Two equal motors in a robot's elbow each drive a wheel of 64 teeth, module 1.5, 20° pressure angle, 12 mm wide, at 81 mm centres. We want one pinion that suits both, 2,000 a year.

Measure from the shoulder of the motor shaft. The shaft is 16 mm in diameter and 30 mm long, with a 5 × 5 mm key sunk 3 mm and an M6 thread in its end for a screw and a 22 mm washer. On one motor the wheel lies from 0 to 12 mm, on the other from 18 to 30 mm. The other motor's wheel, 99 mm across, turns alongside in each case and must be cleared.

Peak torque is 7 N m either way, speed up to 5,000 rpm, in oil. The reduction is to be 1.45.

A ratio of 1.45 against 64 teeth means 44 teeth, and the centres agree: 1.5 × (44 + 64) / 2 = 81 mm.

The toothed part is 14 mm wide, at one end of a 31 mm long pinion. Fitted one way round, the teeth cover 0 to 14 mm; turned over, they cover 17 to 31 mm. So one part serves both motors. The hub is 30 mm across and passes the other wheel with 16 mm to spare. The pinion is 1 mm longer than the shaft, so the end washer clamps the pinion and not the shaft.

The tooth force is only 7 / 0.033 = 212 N, so speed and wear decide, not strength: the rim runs at 17 m/s. The blank is turned from 16MnCr5, hobbed and case hardened, then ground in the bore and on the flanks. The keyway runs right through, which suits either way round.

CAD program (CadQuery, mm):

```python
"""Wrist pinion."""

import math
import cadquery as cq

EDGE = 0.5  # chamfers on turned edges
KEY = {16: (5, 5, 3)}  # DIN 6885 by shaft: width, height, depth in the shaft
KEY_ROOM = 0.3


def polar(radius, angle):
    return radius * math.cos(math.radians(angle)), radius * math.sin(math.radians(angle))


PRESSURE_ANGLE = 20
BACKLASH = 0.1
MODULE, TEETH, WIDTH = 1.5, 44, 14
GEAR_D, HUB_D, BORE_D = 69, 30, 16
LENGTH = 31


def key_top(shaft):
    """From the axis to the top of the key."""
    return shaft / 2 + KEY[shaft][1] - KEY[shaft][2]


def half_tooth(module, teeth, radius, backlash):
    """Half the angle that an involute tooth takes up at a radius."""
    angle = math.radians(PRESSURE_ANGLE)
    there = math.acos(min(1, module * teeth / 2 * math.cos(angle) / radius))
    return math.degrees((math.pi / 2 - backlash / module) / teeth + math.tan(angle) - angle - math.tan(there) + there)


def tooth_gaps(m, z, width, backlash):
    """What the hob takes out; a tooth stands on +x."""
    root, tip = m * (z / 2 - 1.25), m * (z / 2 + 1.1)
    start = max(m * (z / 2 - 1), m * z / 2 * math.cos(math.radians(PRESSURE_ANGLE)))
    flank = [polar(r, 180 / z - half_tooth(m, z, r, backlash)) for r in (start, (start + tip) / 2, tip)]
    other = [(x, -y) for x, y in flank]
    foot = flank[0][1] - 0.2 * m
    gap = (
        cq.Workplane("XY")
        .moveTo(*flank[0])
        .threePointArc(flank[1], flank[2])
        .lineTo(*other[2])
        .threePointArc(other[1], other[0])
        .lineTo(root, -foot)
        .lineTo(root, foot)
        .close()
        .extrude(width)
        .val()
    )
    return cq.Workplane(
        obj=cq.Compound.makeCompound(
            [gap.rotate(cq.Vector(0, 0, 0), cq.Vector(0, 0, 1), (k + 0.5) * 360 / z) for k in range(z)]
        )
    )


# (radius, z) profile of the turned blank, with its sharp edges chamfered
blank = (
    cq.Workplane("XZ")
    .polyline(
        [
            (GEAR_D / 2 - EDGE, 0),
            (GEAR_D / 2, EDGE),
            (GEAR_D / 2, WIDTH - EDGE),
            (GEAR_D / 2 - EDGE, WIDTH),
            (HUB_D / 2, WIDTH),
            (HUB_D / 2, LENGTH - EDGE),
            (HUB_D / 2 - EDGE, LENGTH),
            (BORE_D / 2 + EDGE, LENGTH),
            (BORE_D / 2, LENGTH - EDGE),
            (BORE_D / 2, EDGE),
            (BORE_D / 2 + EDGE, 0),
        ]
    )
    .close()
    .revolve(360, (0, 0, 0), (0, 1, 0))
)

hub_keyway = cq.Workplane("XY").box(
    key_top(BORE_D) + KEY_ROOM, KEY[BORE_D][0], LENGTH, centered=(False, True, False)
)

result = blank.cut(tooth_gaps(MODULE, TEETH, WIDTH, BACKLASH)).cut(hub_keyway)
```
